On a drone's nose sits a pilot camera and on its tail a strobe; one design of housing must hold either against a flat end wall, 0.76 mm thick, and keep out jets of water. Both modules are 19 x 19 x 16 mm, with a round lens of 14 mm diameter that stands 5 mm proud on the camera and 9 mm on the strobe. The lead leaves from the middle of the back, through a hole in the wall. From that hole's centre, the decks lie 20 mm below and 26 mm above, and a neighbouring sensor starts 29 mm to one side. The wall can be reached from inside during assembly. A hard landing of 18 g puts under 2 N on the 9 g camera. Sixty housings a year.

The loads are tiny, so sealing and fit shape this piece. It is a printed PA12 box of 36 x 34 x 20 mm, open toward the wall.

The module sits in a pocket with 0.3 mm of play on each side. The pocket is 17.6 mm deep, 1.6 mm more than the module. An O-ring of 2 mm cord round the lens fills that gap, squeezed by a fifth. It seals the window and at the same time presses the module's back against the wall, so the module needs no screws of its own.

The front is 2.4 mm thick, which lets either lens look out through a 14.6 mm hole. Two tapping screws come through the wall from inside into blind pilots, 10 mm deep and 27 mm apart. No screw hole opens to the weather.

Round the pocket, except at the two screws, the box is hollowed to walls of 1.5 mm to save weight. The joint to the wall still needs a bead of sealant.

The model, in CadQuery:

```python
"""Housing. For the pilot camera on the nose and the strobe on the tail; z = 0 lies on the end wall, and y points up."""

import cadquery as cq

TAPPING_PILOT = 2.3
PILOT_DEEP = 10
BOSS_D = 6.4
CORNER_R, PRINT_PLAY = 3, 0.3
HOUSING = (36, 34, 20)
HOUSING_SCREW_Y = 13.5
CAMERA = (19, 19, 16)
LENS_D = 14
HOUSING_WALL = 1.5
SEAL_GAP = 1.6
ON = (True, True, False)

pocket = cq.Workplane("XY").box(
    CAMERA[0] + 2 * PRINT_PLAY, CAMERA[1] + 2 * PRINT_PLAY, CAMERA[2] + SEAL_GAP, centered=ON
)
lens = cq.Workplane("XY").circle(LENS_D / 2 + PRINT_PLAY).extrude(HOUSING[2])
screws = (
    cq.Workplane("XY")
    .pushPoints([(-HOUSING_SCREW_Y, 0), (HOUSING_SCREW_Y, 0)])
    .circle(TAPPING_PILOT / 2)
    .extrude(PILOT_DEEP)
)

# hollow round the module, except at the two screws
module = [side + 2 * (PRINT_PLAY + HOUSING_WALL) for side in CAMERA[:2]]
hollow = (
    cq.Workplane("XY")
    .box(HOUSING[0] - 2 * HOUSING_WALL, HOUSING[1] - 2 * HOUSING_WALL, CAMERA[2] + SEAL_GAP, centered=ON)
    .edges("|Z")
    .fillet(CORNER_R - HOUSING_WALL)
    .cut(cq.Workplane("XY").box(*module, HOUSING[2], centered=ON))
    .cut(cq.Workplane("XY").box(HOUSING[0], BOSS_D, HOUSING[2], centered=ON))
)

housing = (
    cq.Workplane("XY")
    .box(*HOUSING, centered=ON)
    .edges("|Z")
    .fillet(CORNER_R)
    .faces(">Z")
    .edges()
    .chamfer(CORNER_R / 2)
    .cut(pocket)
    .cut(lens)
    .cut(screws)
    .cut(hollow)
)

result = housing
```
